The upper centre plate of a quadcopter ties four arms together and carries the battery. Origin: plate centre; arms at 45, 135, 225 and 315°.

- Each arm has four M2.5 threads: two at radius 52.5 mm, 11 mm either side of its line, and two at radius 33.5 mm, 8 mm either side.
- Each arm also has a cable opening, 19 x 12 mm, at radius 43 mm. It must stay open.
- Four M5 bolts come through at (±38.5, ±12). Each nut clamps with 1.5 kN, through a 10 mm washer, against a 9.5 mm round pillar under the plate.
- A battery strap, 20 mm wide, passes down and up again about 18 mm either side of the centre.
- Supply wires at 11.1 V loop up close beneath, so the plate must not conduct.
- Propeller thrust pushes each arm's root inward with about 37 N.

500 will be needed each year.

An insulating sheet with many holes and no bends suits FR4, drilled and routed by a board supplier. It is 1.6 mm thick and carries no circuit. Aluminium would put a conductor over the supply wires.

The pattern repeats every 90°, so the plate fits whichever way it is turned. Four straight corners at radius 59.5 mm cover the arm screws. Between them the edge curves in to radius 46 mm, which still leaves 4.7 mm outside the bolt slots.

Those slots are 5.6 mm wide, and their ends fall on the M5 bolts. Strap slots of 27 x 10 mm pass the 20 mm strap with room to thread it. The arms' cable openings are repeated at full size, and the arm screws have 2.9 mm holes. There is a 27 mm hole in the centre, and eight spare M3 holes.

The part in build123d (millimetres):

```python
"""Top plate. The origin is the centre of its underside."""

import math
from build123d import *

UPRIGHT_X = 38.5
UPRIGHT_Y = 12
CLEAR = {2.5: 2.9, 3: 3.4, 4: 4.5, 5: 5.5, 8: 9}  # ISO 273, medium
ARM_ANGLES = (45, 135, 225, 315)
FOOT_R = 52.5
FOOT_Y = 11
INNER_R, INNER_Y = 33.5, 8
EYE_R = 43
EYE_L = 19
EYE_W = 12
FOOT_HOLES = [(FOOT_R, -FOOT_Y), (FOOT_R, FOOT_Y)]
INNER_HOLES = [(INNER_R, -INNER_Y), (INNER_R, INNER_Y)]
BOARD_T = 1.6
TOP_CORNER_R, TOP_CORNER_W, TOP_WAIST, TOP_BORE = 59.5, 28, 46, 27
STRAP_SLOT_R, STRAP_SLOT_L, STRAP_SLOT_W = 21.5, 27, 10
SPARE_HOLE_R, SPARE_DIAGONAL_R = 31, 23.5


def polar(radius, angle):
    return (radius * math.cos(math.radians(angle)), radius * math.sin(math.radians(angle)))


def on_arm(angle, radius, aside):
    return tuple(Vector(radius, aside).rotate(Axis.Z, angle))[:2]


TOP_SCREWS = [on_arm(a, *at) for a in ARM_ANGLES for at in FOOT_HOLES + INNER_HOLES]

corner = Vector(TOP_CORNER_R, TOP_CORNER_W / 2)
with BuildPart() as plate:
    with BuildSketch() as outline:
        with BuildLine():
            for a in ARM_ANGLES:
                before, after, following = (Vector(corner.X, s * corner.Y).rotate(Axis.Z, a + turn) for s, turn in ((-1, 0), (1, 0), (-1, 90)))
                Line(before, after)
                ThreePointArc(after, polar(TOP_WAIST, a + 45), following)
        make_face()
        fillet(outline.vertices(), 3)
        Circle(TOP_BORE / 2, mode=Mode.SUBTRACT)
        with PolarLocations(STRAP_SLOT_R, 4):
            SlotOverall(STRAP_SLOT_L, STRAP_SLOT_W, rotation=90, mode=Mode.SUBTRACT)
        with PolarLocations(UPRIGHT_X, 4):
            SlotCenterToCenter(2 * UPRIGHT_Y, CLEAR[5] + 0.1, rotation=90, mode=Mode.SUBTRACT)
        with PolarLocations(EYE_R, 4, ARM_ANGLES[0]):
            SlotOverall(EYE_L, EYE_W, mode=Mode.SUBTRACT)
        for r, start in ((SPARE_HOLE_R, 0), (SPARE_DIAGONAL_R, ARM_ANGLES[0])):
            with PolarLocations(r, 4, start):
                Circle(CLEAR[3] / 2, mode=Mode.SUBTRACT)
        with Locations(*TOP_SCREWS):
            Circle(CLEAR[2.5] / 2, mode=Mode.SUBTRACT)
    extrude(amount=BOARD_T)

result = plate.part
```
